A truck's steering handle may release the brake only while it is tilted between 15° and 70° from upright. On each side an inductive switch, looking up from 32.5 mm straight below the hinge axis, must see steel in that range and none outside it. It detects steel within 2.5 mm. Your piece rides on the handle's flat side and triggers the switch.

The switch is 8 wide and its middle lies 2 mm out from the handle's side. A bush of 20 mm outside diameter runs through your piece and the handle's wall, and its flange and a shim fill 2.6 of the 7 mm between the handle and the fixed cheek. The handle tilts toward the operator. There is dust but no water, and 400 are needed a year.

The switch needs an edge that comes close over 55° of movement and stays well away for the rest. The lobe has a radius of 31.5, so it passes 1 mm above the switch, inside its 2.5 mm range with room for wear in the hinge. Elsewhere the radius drops to 22, which leaves 10.5 mm, far beyond that range. From 1 mm away the switch also sees steel about 2.3 mm to the side, or 4.1° of tilt, so a lobe from 15° to 70° would close it from about 11° to 74°. With the handle upright, the lobe's edges therefore lie 19.1° and 65.9° round from straight down, on the operator's side, and the switch closes from 15° to 70°. The first piece must be tried with the switch before the rest are cut, since its reach to the side varies.

It is 4 mm thick, which centres it over the switch and leaves 0.4 of the gap as play. Mild steel is magnetic, welds to the handle and cuts cleanly by laser. The 20 mm hole takes the bush, so the cam also lengthens the bush's seat. For the bush to press in, this hole is cut 0.5 mm small, at 19.5, and reamed together with the handle's to 20 H7 after welding. The handle's designer is asked to cut its holes at 19.5 mm too. Being flat, the same piece serves both sides as it is.

The model, in FreeCAD:

```python
"""Tilt cam. Welded to the arm's side; its lobe passes straight under the pin as the arm goes through the drive zone."""

import math
import FreeCAD as App
import Part
from FreeCAD import Vector


def polar(r, degrees):
    return Vector(r * math.cos(math.radians(degrees)), r * math.sin(math.radians(degrees)), 0)


DRIVE_ZONE, TILT_CAM_T, TILT_CAM_R, TILT_HUB_R = (15, 70), 4, 31.5, 22  # between these tilts a cam trips each switch; outside them the truck brakes
SWITCH_REACH = 4.1  # degrees of tilt by which the switch sees the lobe's edges early and late

start, end = 270 - DRIVE_ZONE[0] - SWITCH_REACH, 270 - DRIVE_ZONE[1] + SWITCH_REACH
middle = (start + end) / 2

# The lobe's arc and flanks, closed by the hub's arc
profile = Part.Wire([
    Part.Arc(polar(TILT_CAM_R, end), polar(TILT_CAM_R, middle), polar(TILT_CAM_R, start)).toShape(),
    Part.LineSegment(polar(TILT_CAM_R, start), polar(TILT_HUB_R, start)).toShape(),
    Part.Arc(polar(TILT_HUB_R, start), polar(TILT_HUB_R, middle + 180), polar(TILT_HUB_R, end)).toShape(),
    Part.LineSegment(polar(TILT_HUB_R, end), polar(TILT_CAM_R, end)).toShape(),
])
part = Part.Face(profile).extrude(Vector(0, 0, TILT_CAM_T))
part = part.cut(Part.makeCylinder(19.5 / 2, TILT_CAM_T + 2, Vector(0, 0, -1)))  # reamed to 20 H7 together with the arm's, after welding

result = part
Part.show(result)
```
